Four posts hold the upper deck of a robot car 50 mm above the lower one, face to face. Please design the post; we need 8,000 a year.

An M3 x 8 screw enters each end along the axis. At the bottom it passes through 2 mm of deck. At the top it passes through 2 mm, or 3 mm at the front, where a hinge foot lies under the head. The decks are aluminium.

Loads on one post: up to 110 N straight down when someone leans on a corner, and about 30 N sideways when the loaded car hits a wall. The deck comes off for battery changes, so the screws are undone now and then, and the post has to be held while that happens. Keep it within 8 mm across. It is in plain view, indoors.

Holding the post while a screw turns calls for flats, so I start from hexagon brass bar, 5 mm across flats, and only face, bevel, drill and tap it. C360 brass cuts cleanly and takes an M3 thread well. A thin nickel plating keeps it bright.

Sideways load decides the section. With both ends held by the decks, 30 N gives 30 x 25 = 750 N mm at each end. The hexagon with its threaded hole has a section modulus of about 11.6 mm³, so the stress is 65 MPa, well within the brass. The 110 N of direct load adds under 8 MPa.

The screws reach 5 to 6 mm into the post. The thread is 7.5 mm deep and the drill goes to 9.5, so a screw never bottoms before it clamps. The corners are bevelled at both ends.

CAD program (FreeCAD, mm):

```python
"""Deck post."""

import math
import FreeCAD as App
import Part
from FreeCAD import Vector

M3 = 3
CORE = {M3: 2.5}  # tap drills
BREAK = 0.3
POST_L, POST_AF, POST_THREAD, POST_DRILL = 50, 5, 7.5, 9.5
Z = Vector(0, 0, 1)


def turned(*profile):
    """A solid of revolution about Z from (radius, z) corners."""
    points = [Vector(r, 0, z) for r, z in profile]
    face = Part.Face(Part.makePolygon(points + points[:1]))
    return face.revolve(Vector(0, 0, 0), Z, 360)


def hexagon(flats, length, bevel=BREAK):
    """Hexagon bar from z = 0, its corners bevelled at both ends."""
    corner = flats / math.sqrt(3)
    points = [Vector(corner * math.cos(math.radians(a)), corner * math.sin(math.radians(a)), 0) for a in range(0, 360, 60)]
    bar = Part.Face(Part.makePolygon(points + points[:1])).extrude(Z * length)
    edge = corner - bevel
    return bar.common(turned((0, 0), (edge, 0), (edge + 2 * bevel, 2 * bevel), (edge + 2 * bevel, length - 2 * bevel), (edge, length), (0, length)))


length = POST_L

drill = min(POST_DRILL, length / 2)
point = 0.3 * CORE[M3]
pillar = hexagon(POST_AF, length)
hole = turned((0, 0), (M3 / 2 + 0.1, 0), (M3 / 2, 0.1), (M3 / 2, POST_THREAD), (CORE[M3] / 2, POST_THREAD), (CORE[M3] / 2, drill), (0, drill + point))
for angle in (0, 180):
    pillar = pillar.cut(hole.rotated(Vector(0, 0, length / 2), Vector(1, 0, 0), angle))

result = pillar
Part.show(result)
```
